- Stands over a robot's computer and carries its depth camera and hand controls.
- Datum: deck top, midway between the front pair of nuts; x rearward, y right, z up, in mm.
- M4 nuts in the deck: (0, ±113), (55, ±113).
- Rubber grommet for leads in the deck: centre (82.5, 112), lip 26 across and 2 high.
- Computer: y within ±85, x from -76.5 to 93.5, up to z = 64.6, but no higher than 35 under the controls. It needs air from the sides.
- Camera mount on top, with M3 screws at (-61.5, ±49), (-34.5, ±49), (-55.5, ±22), (-29.5, ±22).
- Controls on top: key switch, 12 thread, (56.5, -73), 26 deep; stop button, 16 thread, (50.5, 76), 30 deep; reset button, 12 thread, (10.5, 76), 22 deep.
- A 21 x 12 radio socket is tied upright to the left side at x = 62.5, z near 62.
- Load: 250 N down on top at x = 30.
- Indoors. Ten a year.

One folded sheet gives the top, both legs and the feet, with no joints to weld or bolt. At ten a year I have it laser-cut from 3 mm 5052, which bends without cracking at a 3 mm radius, and folded four times.

It is 197 mm wide, so the legs stand 10.5 mm clear of the board at each side. At 86 mm high, its underside clears the cooler by 18 mm. The length of 141 mm holds the camera ahead of the controls. The foot holes are 5 mm for M4, to take up the spread of four bends. At full length, the right foot's rear end would lie 1 mm over the grommet's lip. I cut that end 2 mm shorter, to x = 68.5, from y = 103 outward; that leaves a gap of 1 mm.

Two slots of 111 x 18 mm in each leg let air through, and the upper left one also takes the radio's cable tie. They leave strips 15 mm wide at the ends, which are the weakest place. With 250 N behind the middle, the rear strip bends with about 2.5 N m: 110 MPa, against about 190 MPa yield.

The part in build123d (millimetres):

```python
"""Bridge."""

from build123d import *

CLEAR = {3: 3.4, 4: 4.5, 5: 5.5, 6: 6.6}
FOOT_HOLE = 5  # M4, with play for the bends
SHEET = 3
BRIDGE_X, BRIDGE_L, BRIDGE_W, BRIDGE_H, BRIDGE_FOOT = -116.5, 141, 197, 86, 22
FOOT_CUT = (2, 17.5)  # off the right foot's rear corner, to clear the grommet's lip
SLOT_L, SLOT_W, SLOTS_Z = 111, 18, (26.5, 62.5)
BRIDGE_BOLTS = [(x, side * 113) for x in (0, 55) for side in (-1, 1)]  # behind the camera, where a driver reaches them
CAMERA_X = -159
FOOT_SCREWS = [(x, y) for x in (-13, 13) for y in (-22, 22)]
CRADLE_SCREWS = [(x, y) for x in (-19, 8) for y in (-49, 49)]
KEY_AT = (-60, -73)
KEY_THREAD = 12
STOP_AT = (-66, 76)
STOP_THREAD = 16
RESET_AT = (-106, 76)
RESET_THREAD = 12
BRIDGE_SWITCHES = [(KEY_AT, KEY_THREAD), (STOP_AT, STOP_THREAD), (RESET_AT, RESET_THREAD)]
PANEL_PLAY = 0.2


def shifted(points, x, y=0):
    return [(x + a, y + b) for a, b in points]


def bent_section(plane, middle, thickness):
    """Sheet folded along a middle line, with an inside radius of one thickness."""
    with BuildSketch(plane) as section:
        with BuildLine():
            FilletPolyline(*middle, radius=1.5 * thickness)
        trace(line_width=thickness)
    return section.sketch


def hat_line(width, height, foot, thickness):
    """The middle line of a hat section with these outside sizes."""
    leg, low, high = (width - thickness) / 2, thickness / 2, height - thickness / 2
    return [(-width / 2 - foot, low), (-leg, low), (-leg, high), (leg, high), (leg, low), (width / 2 + foot, low)]


with BuildPart() as bridge:
    extrude(bent_section(Plane.YZ, hat_line(BRIDGE_W, BRIDGE_H, BRIDGE_FOOT, SHEET), SHEET), BRIDGE_L / 2, both=True)
    with BuildSketch(Plane.XZ):
        with Locations(*[(0, z) for z in SLOTS_Z]):
            SlotOverall(SLOT_L, SLOT_W)
    extrude(amount=BRIDGE_W, both=True, mode=Mode.SUBTRACT)
    with Locations(*BRIDGE_BOLTS):
        Hole(FOOT_HOLE / 2)
    with Locations((BRIDGE_L / 2, BRIDGE_W / 2 + BRIDGE_FOOT)):
        Box(2 * FOOT_CUT[0], 2 * FOOT_CUT[1], 4 * SHEET, mode=Mode.SUBTRACT)
    with Locations(*shifted(CRADLE_SCREWS + FOOT_SCREWS, CAMERA_X - BRIDGE_X)):
        Hole(CLEAR[3] / 2)
    for (x, y), size in BRIDGE_SWITCHES:
        with Locations((x - BRIDGE_X, y)):
            Hole((size + PANEL_PLAY) / 2)

result = bridge.part
```
